Design the upper shell of a 7 kg lithium battery pack that crews slide in and out of a dolly by hand.

Datum: the middle of the pack's underside, y along its 470 length. The shell closes over a base channel 108.96 wide, with M3 nuts inside its low flanges at z 8.5, at y 0 and every 42 out to ±210. It also closes over two end pieces of the same width, with nuts at y ±223.5 and z 12, 42 and 72. All are reached from the sides. The cells' top is at z 77.5, and the end pieces reach z 79.9.

In the housing the pack runs between guide lips 113.6 apart and 2.9 high, under a lid at z 85. Expect drips when the housing is open, and bumps on the bench. Quantity: 150 yearly.

Drips fall on the top, so the top and both long sides are one sheet with two bends and no seam above the cells. It is 5052-H32, 1.52 thick: light to carry, and soft enough to bend to an inside radius of 1.6. It is laser-cut and anodised.

The end pieces stop 83 - 1.52 - 79.9 = 1.6 below the sheet, and water that runs over the end edges would creep in through that slot. So a strip of closed-cell foam 3 thick and 10 wide is stuck under the top along each end edge after anodising, over the full inside width. The end piece squeezes it to 1.6, so the shell is pressed down while its side screws go in.

The outside width is 112, so the inside is 112 - 2 x 1.52 = 108.96 and sits snugly on the base and the ends. In the guides that leaves 0.8 on each side. The height of 83 clears the cells by 4 and the housing's lid by 2.

Each side has 17 holes of 3.4 for M3 screws: eleven along the base and three at each end. The threads are in the nuts behind, so the thin sheet only has to be clamped. The lowest row, at z 8.5, keeps the screw heads above the guide lips.

The model, in CadQuery:

```python
"""Pack cover."""

import cadquery as cq

SIDES = (-1, 1)
PACK_W = 112
PACK_L = 470
PACK_H = 83
PACK_T = 1.52
PACK_R = 1.6
PACK_SCREW_INSET, PACK_SCREW_Z, PACK_SCREW_ZS = 11.5, 8.5, (12, 42, 72)
PACK_SCREW_YS = [42 * k for k in range(-5, 6)]
CLEARANCE = {3: 3.4, 4: 4.5, 5: 5.5, 6: 6.6, 8: 9}


PACK_SIDE_SCREWS = [(y, PACK_SCREW_Z) for y in PACK_SCREW_YS] + [(s * (PACK_L / 2 - PACK_SCREW_INSET), z) for s in SIDES for z in PACK_SCREW_ZS]

# Closed-cell foam, 3 thick and 10 wide, is stuck under the top along each end edge and closes the slot above the end piece
inside = (
    cq.Workplane("XY")
    .box(PACK_W - 2 * PACK_T, PACK_L, PACK_H - PACK_T, centered=(True, True, False))
    .edges("|Y and >Z")
    .fillet(PACK_R)
)
screw_holes = (
    cq.Workplane("YZ")
    .pushPoints(PACK_SIDE_SCREWS)
    .circle(CLEARANCE[3] / 2)
    .extrude(PACK_W, both=True)
)
cover = (
    cq.Workplane("XY")
    .box(PACK_W, PACK_L, PACK_H, centered=(True, True, False))
    .edges("|Y and >Z")
    .fillet(PACK_R + PACK_T)
    .cut(inside)
    .cut(screw_holes)
)

result = cover
```
